Please design the packing that sets side play in a welded lift mast. Eight roller carriers are fixed to flat steel faces, each by a round flange 72 mm in diameter. From the flange's centre, two 8 mm dowels sit at (16, ±23) and four M6 screws at (±25, ±12). The dowels run on into the steel behind and carry the roller's load, 8.5 kN along the face.

After welding, the gap to be filled behind a flange varies from 0 to 3 mm, and 1.5 is nominal. The fitter measures each mast and must be able to bring the side play to 0.4 mm. The packing must support the whole flange, and it must not disturb how the dowels locate. Yearly need: 2,400 at one per carrier.

This is a flat disc of S235, 72 mm across like the flange, so the screws clamp the flange on solid metal out to its rim. It is laser-cut. The outline is the same for every thickness, so one cutting program makes the whole range up to 3 mm; the nominal one is 1.5 mm. The fitter picks by measurement, and no mast has to be machined.

The dowels must locate only in the flange and in the steel behind it. Their holes here are 9 mm, which leaves 0.5 all round, and the disc carries none of the 8.5 kN. The screws pass through 6.6 mm holes. The narrowest rim, outside a dowel's hole, is 3.5 mm, which is enough for a piece that is only squeezed.

The dowels sit on one side of the centre, so the disc fits only the right way round or turned over, and both are correct.

The model, in CadQuery:

```python
"""Stub shim."""

import cadquery as cq

SIDES = (-1, 1)  # the signs of mirrored holes
CLEAR = {3: 3.4, 4: 4.5, 5: 5.5, 6: 6.6, 8: 9, 10: 11, 12: 13.5, 16: 16.3, 20: 21, 22: 22.3}  # holes that threads pass through
STUB_FLANGE = 72
STUB_DOWEL, STUB_DOWEL_AT = (8, 16), (16, 23)  # diameter and length, then x and y from the flange's centre; two, at +y and -y, are pressed into each flange and carry the roller's load
STUB_SCREW_AT = (25, 12)
SHIM_T = 1.5


def shifted(spots, by):
    return [(u + by[0], v + by[1]) for u, v in spots]


def stub_screws(centre=(0, 0)):
    return shifted([(a * STUB_SCREW_AT[0], b * STUB_SCREW_AT[1]) for a in SIDES for b in SIDES], centre)


def stub_dowels(centre=(0, 0), nose=1):
    """Both lie on the +x side of the centre, or on the -x side if nose is -1."""
    return shifted([(nose * STUB_DOWEL_AT[0], s * STUB_DOWEL_AT[1]) for s in SIDES], centre)


shim = (
    cq.Workplane("XY")
    .circle(STUB_FLANGE / 2)
    .pushPoints(stub_dowels())
    .circle((STUB_DOWEL[0] + 1) / 2)
    .pushPoints(stub_screws())
    .circle(CLEAR[6] / 2)
    .extrude(SHIM_T)
)

result = shim
```
